This part is the bumper ring of a square window robot. It joins chassis to top cover and roofs the four corner rollers. Datum: glass z 0, robot centre, mm.

- Cover: stands on it at z 27, 234 square outside, 230 inside, outer corners R18. It needs locating sideways.
- Chassis: 236.2 square at z 13; four bosses at (±110, ±22), tops z 25, 2.3 pilots.
- Cloth plate: 236 square, floats below z 13.
- Rollers: Ø17 at (±115.5, ±115.5), z 1 to 14.7. Each gives way 2.1 inward along Y and 0.5 outward along X, as its arm turns 6° about a pivot that lies 20 inward in X and 6 inward in Y from the roller's axis.
- Above each roller: an arm head Ø7.2, z 15 to 19, and a pin Ø4.6 that rises to z 24.4. Both move with the roller.

Stay at least 1.5 behind the rollers' outer line, which is 124 from centre. Once the rollers have given way, the drive can push with 41 N. Splashed; 60,000 a year.

A single ABS moulding can be skirt, cover seat and four roofs at once, cored from below.

The skirt is 241 mm square and 2 mm thick. It starts at z 11, so it hides the chassis edge with 0.4 mm of air round it. From z 24 it chamfers in to the cover's seat at 27. Inside the seat a lip 2.5 mm high stands 0.25 mm clear of the cover's wall and centres it.

The ears reach 122 mm from centre, 2 mm behind the rollers, so a roller always touches first. After that, the ear takes the push of window frames over 15 mm deep. Their walls are 1.6 mm, which leaves about 0.6 mm to the arm's head on the diagonal. The ear's top slopes down outward and still clears the risen pin.

Round pockets of 20.6 mm, centred on half the swing, free the rollers. Four lugs with 3.2 mm holes sit on the chassis bosses.

The model, in build123d:

```python
"""Frame."""

from functools import cache
from math import atan2, cos, degrees, radians, sin, sqrt, tan
from build123d import *

SIZE, TOP = 248, 65
WALL = 2
DRAFT = 1
QUARTERS = ((1, 1), (-1, 1), (-1, -1), (1, -1))
CLEAR = 3.2
COVER_HALF, COVER_R, SEAM_Z = 117, 18, 27
RIM_BLEND = 1.2
FRAME_HALF, FRAME_Z, FRAME_EDGE = 120.5, 11, 24
EAR_R, EAR_FLARE, EAR_LENGTH, EAR_WALL, ROLLER_PROUD = 8, 20, 12, 1.6, 2
EAR_Z, EAR_SLOPE, EAR_END = 28, 0.5, -7.2  # the top's height over the roller's axis, its fall outward, and where it runs out on the cover
LEDGE_HALF, LEDGE_LIP = 113.2, 2.5
LUG_AT = [(110 * i, 22 * j) for i, j in QUARTERS]
DECK_Z = 13
DECK_TOP = DECK_Z + WALL
PLATE_CORNER = 10.3
ROLLER_D = 17
CORNER_XY = (SIZE - ROLLER_D) / 2
PIVOT = (-20, -6)
ARM_SWING = 6
CORNERS = [Pos(CORNER_XY * i, CORNER_XY * j) * Rot(0, 0, degrees(atan2(j, i))) for i, j in QUARTERS]


def drafted(outline, z0, z1, angle=DRAFT):
    """An outline extruded from z0 to z1; its walls lean inward toward z1 by the draft angle."""
    base = Plane.XY.offset(z0) if z1 > z0 else Plane((0, 0, z0), z_dir=(0, 0, -1))
    solids = []
    for face in outline.faces():
        with BuildPart() as prism:
            extrude(Pos(0, 0, z0) * face, amount=abs(z1 - z0), dir=base.z_dir)
            if angle:
                draft([f for f in prism.faces() if abs(f.normal_at().Z) < 0.5], base, angle)
        solids += prism.solids()
    return Compound(solids)


def post(d, z0, z1, angle=0.6):
    """A round boss or core pin of diameter d at z0, which narrows toward z1."""
    with BuildPart() as round_post:
        with BuildSketch(Plane.XZ):
            Polygon((0, z0), (d / 2, z0), (d / 2 - abs(z1 - z0) * tan(radians(angle)), z1), (0, z1), align=None)
        revolve(axis=Axis.Z)
    return round_post.part


def rod(d, z0, z1):
    return post(d, z0, z1, 0)


def patch(*areas, r=0, inset=0):
    """Rectangles (x0, x1, y0, y1) joined into one outline with rounded corners."""
    with BuildSketch() as plan:
        for x0, x1, y0, y1 in areas:
            with Locations(((x0 + x1) / 2, (y0 + y1) / 2)):
                Rectangle(x1 - x0 - 2 * inset, y1 - y0 - 2 * inset)
        if r:
            fillet(plan.vertices(), r)
    return plan.sketch


def stepped(rows):
    """A body ruled through rounded rectangles: half width, half length, corner radius, height, middle in Y."""
    with BuildPart() as body:
        for half_x, half_y, r, z, y in rows:
            with BuildSketch(Plane((0, y, z))):
                RectangleRounded(2 * half_x, 2 * half_y, r)
        loft(ruled=True)
    return body.part


def level(half, z):
    """A row of the housing whose corners are concentric with the cover's."""
    return half, half, COVER_R - COVER_HALF + half, z, 0


def in_corners(x, y):
    """The same point in all four corners."""
    return [(i * (CORNER_XY + x), j * (CORNER_XY + y)) for i, j in QUARTERS]


def swung(point, angle):
    """Where a point of a corner arm lies when the arm has given way by that angle."""
    return tuple((Vector(point) - Vector(PIVOT)).rotate(Axis.Z, -angle) + Vector(PIVOT))[:2]


def ear(inset=0):
    """A corner ear over the roller, with x along the diagonal; with inset, the room in it."""
    r, flare, back = EAR_R - inset, radians(EAR_FLARE), sqrt(2) * (EAR_R + ROLLER_PROUD - ROLLER_D / 2)
    touch = (r * sin(flare), r * cos(flare))
    root = (-EAR_LENGTH - inset, touch[1] + (EAR_LENGTH + inset + touch[0]) * tan(flare))
    with BuildSketch() as plan:
        with BuildLine():
            ThreePointArc((touch[0], -touch[1]), (r, 0), touch)
            Polyline(touch, root, (root[0], -root[1]), (touch[0], -touch[1]))
        make_face()
    with BuildPart() as body:
        add(drafted(Pos(-back, 0) * plan.sketch, DECK_TOP, SEAM_Z + 6))
        split(bisect_by=Plane((0, 0, EAR_Z - 1.12 * inset), z_dir=(EAR_SLOPE, 0, 1)), keep=Keep.BOTTOM)
        if not inset:
            fillet([e for e in body.faces().filter_by(Plane((0, 0, 0), z_dir=(EAR_SLOPE, 0, 1))).edges() if e.center().X > -EAR_LENGTH / 2 - back], RIM_BLEND)
        add(drafted(patch((-SIZE, EAR_END + 2 * inset, -SIZE, SIZE)), SEAM_Z - (WALL if inset else 0), TOP, DRAFT), mode=Mode.SUBTRACT)
    return body.part


def roller_rooms():
    """The middles of the rooms that the rollers sweep as their arms give way."""
    return in_corners(*swung((0, 0), ARM_SWING / 2))


@cache
def frame_room():
    inner, under = FRAME_HALF - WALL, SEAM_Z - WALL
    with BuildPart() as room:
        add([corner * ear(EAR_WALL) for corner in CORNERS])
        add(stepped([level(COVER_HALF + EAR_WALL, under), level(COVER_HALF + EAR_WALL + 0.2, SEAM_Z + 8)]), mode=Mode.SUBTRACT)
        add(stepped([(inner, inner, 12, FRAME_Z, 0), (inner - 0.2, inner - 0.2, 11.8, FRAME_EDGE - 0.8, 0), (COVER_HALF - 0.6, COVER_HALF - 0.6, 9.9, under, 0)]))
        add([Pos(place) * post(2 * PLATE_CORNER, FRAME_Z, DECK_TOP, DRAFT) for place in roller_rooms()])
    return room.part


edge, under = FRAME_HALF - 0.2, SEAM_Z - WALL
with BuildPart() as frame:
    add([corner * ear() for corner in CORNERS])
    add(stepped([level(COVER_HALF + 0.15, SEAM_Z), level(COVER_HALF + 0.3, SEAM_Z + 8)]), mode=Mode.SUBTRACT)
    add(stepped([(FRAME_HALF, FRAME_HALF, 9, FRAME_Z, 0), (edge, edge, 8.8, FRAME_EDGE, 0), (COVER_HALF + 0.3, COVER_HALF + 0.3, 5.8, SEAM_Z, 0)]))
    # The lip that locates the cover
    add(stepped([level(COVER_HALF - WALL - 0.25, SEAM_Z), level(COVER_HALF - WALL - 0.45, SEAM_Z + LEDGE_LIP)]))
    add(frame_room(), mode=Mode.SUBTRACT)
    add(stepped([level(LEDGE_HALF, under), level(LEDGE_HALF + 0.1, SEAM_Z + LEDGE_LIP)]), mode=Mode.SUBTRACT)
    # Screw lugs
    for x, y in LUG_AT:
        add(Pos(x + (1.2 if x > 0 else -1.2), y) * drafted(patch((-4.8, 4.8, -4, 4), r=2), under, SEAM_Z, 0))
        add(Pos(x, y) * rod(CLEAR, under, SEAM_Z), mode=Mode.SUBTRACT)

result = frame.part
```
